The inboard half of a left-hand mecanum wheel takes the drive and holds the roller pins for life. Datum: wheel axis and middle plane, z inboard.
- Drive hexagon, 12 mm across flats, ends at z = 2.5; its 7 mm spigot passes through. 0.59 N m.
- Nine 15 mm rollers from 0 degrees, tilted 45 degrees on a 32.5 mm radius, near ends clockwise seen from inboard; end faces 19.4 mm from their middles.
- Knurled 2.5 mm pins pressed in from inboard, 40 N each; 3.8 mm heads seat 23.9 mm from the middles.
- Outer half at z = 0: 3 mm peg holes, 2.5 mm deep, at 60, 180 and 300 degrees; 2.9 mm tapping screws to z = 7 at 0, 120 and 240; radius 15.5 mm. A gate stub, under 5 x 0.6 mm, at radius 12.5 mm and -30, 90 or 210 degrees.
- Tyre radius 40 mm; load brings this edge 0.5 mm nearer the floor.
- 6,000 yearly.

Pressed pins and a driven socket ask for a stiff plastic, so this is 30% glass-filled nylon, moulded with the roller room open toward the middle plane.

The hexagon socket is 12.2 mm across flats and 6.5 mm deep, with walls of about 2 mm and a lead-in. Each lug is 4.2 mm thick where its pin passes. A jig drills the 2.5 mm holes, because they lie at 45 degrees to the mould's pull, and countersinks them so the knurl starts straight. A step in the lug gives each head a square seat.

The star is kept full round the pins, but its tips end at about 38.9 mm radius. After the 0.5 mm lost under load, some 0.6 mm remains to the floor.

Three 2.8 mm pegs locate the outer half. Three bosses, up to z = 8.5 with 2.35 mm pilots, take the screws. Three shallow reliefs clear the gate stub, whichever way the halves are pegged.

The part in CadQuery (millimetres):

```python
"""Left inner half."""

from math import atan2, cos, degrees, hypot, radians, sin, sqrt, tan
import cadquery as cq

WHEEL_R = 40
HEX_AF = 12
SPIGOT_D = 7
COUPLING_EDGE = 0.5
ROLLERS, ROLLER_ANGLE, ROLLER_R = 9, 45, 7.5
ROLLER_CIRCLE = WHEEL_R - ROLLER_R
NOSE_END = 19.4
PIN_D = 2.5
PIN_SEAT, PIN_SEAT_FROM, PIN_LEAD_IN = 23.9, 30, 3  # the head lies in a step of the inner lug, over a countersunk hole
FLANGE_Z, LUG_IN, LUG_OUT, FLANGE_FLOOR = 19, 19.7, 25, 8
STAR = [(27.5, 2), (35.3, 6.8), (35.3, 16.6), (33.3, 20.2), (30.3, 22.5)]  # one point of the star, its roller on +x
INNER_STAR = [*STAR[:2], (36, 14.4), (34.6, 17), (32.6, 19.9), STAR[4]]  # fuller round the pressed pin, and lower at the tip, which a loaded wheel leans toward the floor
ROLLER_ROOF = [(-3.5, FLANGE_FLOOR), (3, 13.3), (9.8, 17.8)]  # clears the roller by 0.6
DRUM_R, DRUM_IN, WEB_T, DRAFT = 24, 21.6, 2.5, 1.5
DISH_R, SEAT_R, SEAT_Z = 25, 22.9, 14.8
HUB_TOP, HUB_WALL = 9, 2.2
MOULDED_PLAY = 0.2  # of the hexagons, the spigot and the pegs in their holes
TIE_R, TIES, PEG_D, PEG_L, TIE_BOSS_D, TIE_BOSS_TOP, TIE_PILOT = 15.5, 3, 3, 2, 6, 8.5, 2.35
GATE_R, GATE_ANGLE, RELIEF_D, RELIEF_DEPTH = 12.5, 30, 5, 0.6  # the stub of the outer half's gate lies in a relief of the inner half, whichever way they are pegged
CAP_TOP = 17.5
ROLLER_STEP = 360 / ROLLERS


def polar(r, angle):
    return r * cos(radians(angle)), r * sin(radians(angle))


def turned(p, k):
    return polar(hypot(*p), degrees(atan2(p[1], p[0])) + ROLLER_STEP * k)


def revolved(points):
    """Radius and height, revolved about z."""
    return cq.Workplane("XZ").polyline(points).close().revolve(360, (0, 0, 0), (0, 1, 0))


def prism(points, x=0):
    """A profile in y and z, extruded outward along x."""
    return cq.Workplane("YZ", origin=(x, 0, 0)).polyline(points).close().extrude(WHEEL_R)


def hexagon(across_flats, z, height, taper):
    """Two of its corners lie on x; a positive taper narrows it away from z."""
    end = across_flats - 2 * abs(height) * tan(radians(taper))
    return (
        cq.Workplane("XY", origin=(0, 0, z))
        .polygon(6, 2 * across_flats / sqrt(3))
        .workplane(offset=height)
        .polygon(6, 2 * end / sqrt(3))
        .loft(ruled=True)
    )


def beyond(shape, origin, normal):
    """The part of a shape on the normal's side of a plane."""
    side = cq.Workplane(cq.Plane(origin=origin, normal=normal))
    return shape.intersect(side.box(6 * WHEEL_R, 6 * WHEEL_R, 6 * WHEEL_R, centered=(True, True, False)))


def cut_round(body, tool):
    """Cut the tool once for each roller."""
    for k in range(ROLLERS):
        body = body.cut(tool.rotate((0, 0, 0), (0, 0, 1), ROLLER_STEP * k))
    return body


# The room below a right-hand flange: a roof over each roller, falling away as the inner face of its lug.
lug = LUG_IN / sin(radians(ROLLER_ANGLE))
peak = ROLLER_ROOF[-1][1]
roof = [(ROLLER_ROOF[0][0], 1), *ROLLER_ROOF, (lug - peak, peak), (lug - FLANGE_FLOOR, FLANGE_FLOOR), (lug - FLANGE_FLOOR, 1)]
room = cq.Workplane("XY", origin=(0, 0, -WHEEL_R)).circle(3 * WHEEL_R).extrude(WHEEL_R + FLANGE_FLOOR)
tent = prism(roof, DRUM_R / 2)
for k in range(ROLLERS):
    room = room.union(tent.rotate((0, 0, 0), (0, 0, 1), ROLLER_STEP * k))
lean = FLANGE_Z * tan(radians(DRAFT))
room = room.cut(revolved([(0, 0), (DRUM_R, 0), (DRUM_R + lean, FLANGE_Z), (0, FLANGE_Z)]))

# A right-hand star flange on its half of the drum: nine flats, each with a lug that is square to its roller.
star = [turned(p, k) for k in range(ROLLERS) for p in INNER_STAR]
top = cq.Workplane("XY", origin=(0, 0, FLANGE_Z)).polyline(star).close()
bottom = cq.Workplane("XY").polyline(star).close().offset2D(lean, "intersection")
half = cq.Workplane(obj=cq.Solid.makeLoft([top.val(), bottom.val()]))

# The notch over each lug ends at a wall that leans back from the next flat.
lug = LUG_OUT / sin(radians(ROLLER_ANGLE))
crease = lug - FLANGE_Z
root, corner = cq.Vector(*turned(STAR[0], 1)), cq.Vector(*turned(STAR[1], 1))
way = (corner - root).normalized()
wedge = prism([(crease - 1, FLANGE_Z + 1), (lug - 1, 1), (lug - 1, FLANGE_Z + 1)])
notch = beyond(
    wedge,
    (root.x - 0.3 * way.y, root.y + 0.3 * way.x, FLANGE_Z),
    (way.y, -way.x, tan(radians(4 * DRAFT))),
)
half = cut_round(half, notch)

# The step for each pin's head takes away the thin mouth of its hole.
seat = PIN_SEAT / sin(radians(ROLLER_ANGLE))
ramp = prism([(seat - FLANGE_Z - 1, FLANGE_Z + 1), (seat - FLANGE_FLOOR, FLANGE_FLOOR), (seat - FLANGE_FLOOR, FLANGE_Z + 1)])
step = beyond(ramp, (PIN_SEAT_FROM, 0, FLANGE_Z), (1, 0, tan(radians(DRAFT))))
half = cut_round(half, step)

half = half.cut(room)
lean = (SEAT_Z - WEB_T) * tan(radians(DRAFT))
cup = [(0, WEB_T), (DRUM_IN, WEB_T), (DRUM_IN + lean, SEAT_Z), (SEAT_R, SEAT_Z), (SEAT_R + 0.1, CAP_TOP - 0.5), (DISH_R + 1, FLANGE_Z + 1), (0, FLANGE_Z + 1)]
half = half.cut(revolved(cup).faces("<Z").edges().fillet(1))
half = half.mirror("XZ")

# A hexagon socket on the web, with a lead-in, and the hole for the coupling's spigot.
r = (SPIGOT_D + MOULDED_PLAY) / 2
half = (
    half.union(hexagon(HEX_AF + 2 * HUB_WALL, WEB_T, HUB_TOP - WEB_T, DRAFT))
    .cut(hexagon(HEX_AF + MOULDED_PLAY, WEB_T, HUB_TOP - WEB_T, -0.5))
    .cut(hexagon(HEX_AF + 1.2, HUB_TOP, -0.7, 45))
    .cut(revolved([(0, 0), (r, 0), (r, WEB_T - COUPLING_EDGE), (r + COUPLING_EDGE, WEB_T), (0, WEB_T)]))
)

TIE_SPOTS = [polar(TIE_R, 360 / TIES * k) for k in range(TIES)]
PEG_SPOTS = [polar(TIE_R, 360 / TIES * (k + 0.5)) for k in range(TIES)]
RELIEF_SPOTS = [polar(GATE_R, 360 / TIES * k - GATE_ANGLE) for k in range(TIES)]

for x, y in TIE_SPOTS:
    boss = cq.Solid.makeCone(TIE_BOSS_D / 2 + 0.15, TIE_BOSS_D / 2, TIE_BOSS_TOP - WEB_T, cq.Vector(x, y, WEB_T))
    half = half.union(cq.Workplane(obj=boss))
half = half.cut(cq.Workplane("XY").pushPoints(TIE_SPOTS).circle(TIE_PILOT / 2).extrude(TIE_BOSS_TOP))

r = (PEG_D - MOULDED_PLAY) / 2
peg = revolved([(0, 0), (r, 0), (r, 0.3 - PEG_L), (r - 0.3, -PEG_L), (0, -PEG_L)])
for x, y in PEG_SPOTS:
    half = half.union(peg.translate((x, y, 0)))

for x, y in RELIEF_SPOTS:
    relief = cq.Solid.makeCone(RELIEF_D / 2 + RELIEF_DEPTH, RELIEF_D / 2, RELIEF_DEPTH, cq.Vector(x, y, 0))
    half = half.cut(cq.Workplane(obj=relief))

r, sink = PIN_D / 2, PIN_LEAD_IN / 2
pin_hole = (
    revolved([(0, 1), (sink, 1), (sink, 0), (r, r - sink), (r, NOSE_END - PIN_SEAT), (0, NOSE_END - PIN_SEAT)])
    .translate((0, 0, PIN_SEAT))
    .rotate((0, 0, 0), (1, 0, 0), ROLLER_ANGLE)
    .translate((ROLLER_CIRCLE, 0, 0))
)
half = cut_round(half, pin_hole)

result = half
```
